The tray carries the tank of a spraying drone, with the pump hanging below. Positions are in mm from the middle of its underside, y rearward. It lies on two 16 mm cross tubes, with M4 bolts at x = ±20, y = -148 and 70. The tank is 142 wide and rests on two pads at x = ±40, 18 wide and 300 long; its sump, 52 x 56, hangs through at y = -84. Hard landings press down with 1,100 N. Underneath, M3 threads wait at x = 16 and 60, y = -12 and 36 for the pump, at (10, 89) and (10, 111) for a flow meter, and at (-12, ±11) for a hose tee. Two yokes pass below at y = ±128. They take screws at x = ±60, and level M3 bolts along x, 28 up. Everything gets wet with spray. Make 100 a year.

Between the tubes the tray spans 218 mm. Under 1,100 N spread over 300 mm it bends with about 16 N·m. A flat 2 mm sheet with the sump's window in it would see about 245 MPa. With both sides bent up 34 mm it becomes a channel, and the lengthwise stress falls to roughly 13 MPa. The sides also take the yokes' bolts.

The sheet's thickness is set by the floor, which also bends crosswise. Each pad presses with 1.83 N per mm of its length, 35 mm inside the side that carries it. That makes 64 N·mm per mm. In 1.21 mm sheet this would be about 260 MPa even in an unbroken floor, where 5052-H32 yields near 190 MPa; in 2 mm sheet it is about 96 MPa. The sump's window takes 58 of the 218 mm between the tubes, and the 160 mm left see about 131 MPa. More windows, to save weight where nothing is mounted, would leave only 94 mm and about 223 MPa, so there are none. The tray weighs about 350 g; in 1.21 mm sheet with such windows it would weigh 200 g, and give way. The outside is 151.4 mm wide, to fit between the yokes' sides.

The sheet is 5052-H32, which resists wet salts and, 2 mm thick, bends to an inside radius of 3 mm without cracking. It is laser-cut with all its floor holes, bent twice and anodised.

Inside it is 147.4 mm wide, so the tank drops in with 2.7 mm each side, and with 1 mm at the button heads of the yokes' bolts. It is 320 mm long, enough to reach past the front bolts and the yokes. The sump's window is 54 x 58 mm, and it locates the tank fore and aft. The rubber trim on its edge is asked for in the size for 2 mm sheet.

The model, in build123d:

```python
"""Tray. A channel under the tank; pump, flow meter and hose tee hang from it"""

from build123d import *

CLEAR = {3: 3.4, 4: 4.5, 5: 5.5}
LEG_AT = 148
BEARER_Y = 70
# The tank's pads bend the floor crosswise: it needs 2 mm, and no window but the sump's
TRAY_T, TRAY_HALF, TRAY_LEN, TRAY_FLANGE, TRAY_BEND_R, TRAY_BOLT_X = 2, 73.7, 320, 34, 3, 20
SUMP_Y = -84
SUMP_WINDOW = (54, 58, 13)
YOKE_Y = 128
YOKE_BOLT_UP, YOKE_SCREW_X = 28, 60
PUMP_AT = (38, 12)
PUMP_FEET = (22, 24)
METER_AT = (10, 100)
HOSE_TEE_AT = (-12, 0)
FITTING_SCREW_Y = 11


def both(x, y):
    return [(x, -y), (x, y)]


def corners(x, y):
    return both(-x, y) + both(x, y)


def rod(start, way, d, length, mode=Mode.ADD):
    """A round feature of the piece being built, from a point along a direction."""
    add(Solid.make_cylinder(d / 2, length, Plane(start, z_dir=way)), mode=mode)


def bore(start, way, d, length):
    rod(start, way, d, length, Mode.SUBTRACT)


PUMP_SCREWS = [(PUMP_AT[0] + x, PUMP_AT[1] + y) for x, y in corners(*PUMP_FEET)]
FITTING_SCREWS = [(x, y + dy) for x, y in (METER_AT, HOSE_TEE_AT) for dy in (-FITTING_SCREW_Y, FITTING_SCREW_Y)]
TRAY_BOLTS = [(s * TRAY_BOLT_X, y) for y in (-LEG_AT, BEARER_Y) for s in (-1, 1)]
YOKE_SCREWS = corners(YOKE_SCREW_X, YOKE_Y)

with BuildPart() as tray:
    for half, z, radius, mode in ((TRAY_HALF + TRAY_T, 0, TRAY_BEND_R + TRAY_T, Mode.ADD), (TRAY_HALF, TRAY_T, TRAY_BEND_R, Mode.SUBTRACT)):
        with BuildSketch(Plane.XZ) as section:
            with Locations((0, z)):
                Rectangle(2 * half, TRAY_FLANGE, align=(Align.CENTER, Align.MIN))
            fillet(section.vertices().group_by(Axis.Y)[0], radius)
        extrude(amount=TRAY_LEN / 2, both=True, mode=mode)
    with Locations(*TRAY_BOLTS):
        Hole(CLEAR[4] / 2)
    with Locations(*PUMP_SCREWS, *FITTING_SCREWS, *YOKE_SCREWS):
        Hole(CLEAR[3] / 2)
    with BuildSketch():
        with Locations((0, SUMP_Y)):
            RectangleRounded(*SUMP_WINDOW)
    extrude(amount=TRAY_T, mode=Mode.SUBTRACT)
    for y in (-YOKE_Y, YOKE_Y):
        bore((-2 * TRAY_HALF, y, YOKE_BOLT_UP), (1, 0, 0), CLEAR[3], 4 * TRAY_HALF)

result = tray.part
```
